On each side of a wrist-driven hand prosthesis, a post carries the hinge between forearm piece and hand. It lies right beside the wearer's wrist.

Distances run outward along the hinge axis from the floor of a recess in the forearm arm:
- Recess on the skin side: 12.4 mm across, 1 mm deep. Nothing may stand out of it.
- Plastic arm: 0 to 3.4 mm, with a 5 mm reamed hole.
- Journal sleeve with a 5 mm bore: 3.4 to 10.1 mm.
- An M3 x 6 screw comes from outside through a 0.8 mm washer, which bears on the sleeve's end. It must clamp sleeve and arm together.
- Radial load, centred at 7.25 mm: 410 N when the wearer leans on the hand, and 650 N in the rare case that the thumb jams.
- Sweat and constant skin contact.
- 400 a year.

Sweat and skin decide the material: 316 stainless, turned from bar. The head is a plain disc, 12 mm across and 1 mm thick, so it fills the recess flush. It has no drive slot to rub or collect dirt, and its rim is chamfered 0.3 mm.

The post is 4.97 mm in the 5 mm holes. It is 9.7 mm long and so ends 0.4 mm short of the sleeve's end. The washer then presses on the sleeve, and the screw's pull clamps the arm.

The M3 thread is 6 mm deep from the outer end. The tap drill runs on 1.2 mm and stops in its point, so the skin side stays closed.

At the arm's outer face, leaning bends the post with 410 N x 3.85 mm = 1.6 N m. Round the drilled core that is about 140 MPa, under the steel's yield of about 205. In a jam a bare post would see 220, so the clamped sleeve must help; that is to be tested.

CAD program (build123d, mm):

```python
"""Wrist pivot. A tapped post with a smooth flat head for the skin side; z = 0 under the head."""

from build123d import *

LEAD_IN = 0.3
PIVOT_D = 4.97
PIVOT_L = 9.7
PIVOT_HEAD_D = 12
PIVOT_HEAD_T = 1
PIVOT_THREAD = 6
M3 = 3
M3_CORE = 2.5
ON_BASE = (Align.CENTER, Align.CENTER, Align.MIN)
UNDER = (Align.CENTER, Align.CENTER, Align.MAX)


def turned(*profile):
    """A solid of revolution about Z from corners (r, z)."""
    with BuildPart() as solid:
        with BuildSketch(Plane.XZ):
            Polygon(*profile, align=None)
        revolve(axis=Axis.Z)
    return solid.part


floor = PIVOT_L - PIVOT_THREAD - 1.2
with BuildPart() as post:
    Cylinder(PIVOT_HEAD_D / 2, PIVOT_HEAD_T, align=UNDER)
    Cylinder(PIVOT_D / 2, PIVOT_L, align=ON_BASE)
    rims = post.edges().filter_by(GeomType.CIRCLE).sort_by(Axis.Z)
    chamfer([rims[0], rims[-1]], LEAD_IN)
    with Locations((0, 0, PIVOT_L)):
        Cylinder(M3 / 2, PIVOT_THREAD, align=UNDER, mode=Mode.SUBTRACT)
    add(turned((0, PIVOT_L), (M3_CORE / 2, PIVOT_L), (M3_CORE / 2, floor), (0, floor - 0.3 * M3_CORE)), mode=Mode.SUBTRACT)  # the tap drill runs on, and ends in its point

result = post.part
```
